- On a counter balance, this weight offsets the empty bowl side and carries the shop's slotted weights.
- Datum: its top face, on the plumb line, beam level.
- Hook: a 2.5 mm stem entering from above and ending 20 mm down; its last 12 mm are threaded M2.5.
- Lid: a loose disc, 31 mm across and 23 g, lies on top. Under it there must be room for about 66 g of lead, with 10 g more to be added at setting.
- Total with hook (5 g), lid and lead: 279 g.
- Catch ring: bore 42 mm, outside 70 mm, from 22 to 30 mm below the datum. This part must land on it after sinking 14 mm. When it rises 18 mm, it must still reach through the ring so that it can't swing out.
- Load on top: 15 N.
- 2,000 a year, indoors.

Round all over and needing a set weight, this is a turning job in free-cutting steel 11SMnPb30, then painted. It comes to about 184 g, which with hook, lid and lead makes the 279 g.

A flange 52 mm across and 8 mm thick overlaps the ring's 42 mm bore by 5 mm all round. Its underside is 14 mm above the ring when level, which gives the travel asked.

Below it a cone starts at 32 mm across, 5 mm clear of the bore, and ends 52 mm below the top. With the part raised by 18 mm, the tip is still 4 mm below the ring's underside.

The chamber for the lead is 24 mm wide and 15 mm deep. A 13 mm plug weighs about 66 g, and the 2 mm above it take another 10 g. Under the chamber's flat floor the M2.5 thread holds 5 mm of the stem.

The part in CadQuery (millimetres):

```python
"""Counterpoise."""

import math

import cadquery as cq

WIRE_D = 2.5
FLANGE_D, FLANGE_T, CONE_D, POISE_H, TIP_R = 52, 8, 32, 52, 3
CHAMBER_D = 24
CHAMBER_H = 15
STEM_HOLE = 23


def tip_point(angle):
    """A point on the tip's arc, at an angle in degrees."""
    a = math.radians(angle)
    return (TIP_R * math.cos(a), TIP_R - POISE_H + TIP_R * math.sin(a))


poise = (
    cq.Workplane("XZ")
    .moveTo(0, -POISE_H)
    .threePointArc(tip_point(-54), tip_point(-18))
    .lineTo(CONE_D / 2, -FLANGE_T)
    .lineTo(FLANGE_D / 2 - 1.5, -FLANGE_T)
    .tangentArcPoint((FLANGE_D / 2, 1.5 - FLANGE_T), relative=False)
    .lineTo(FLANGE_D / 2, -3)
    .tangentArcPoint((FLANGE_D / 2 - 3, 0), relative=False)
    .lineTo(0, 0)
    .close()
    .revolve(360, (0, 0, 0), (0, 1, 0))
    .faces(">Z")
    .workplane(origin=(0, 0, 0))
    .cboreHole(WIRE_D, CHAMBER_D, CHAMBER_H, STEM_HOLE)
)

result = poise
```
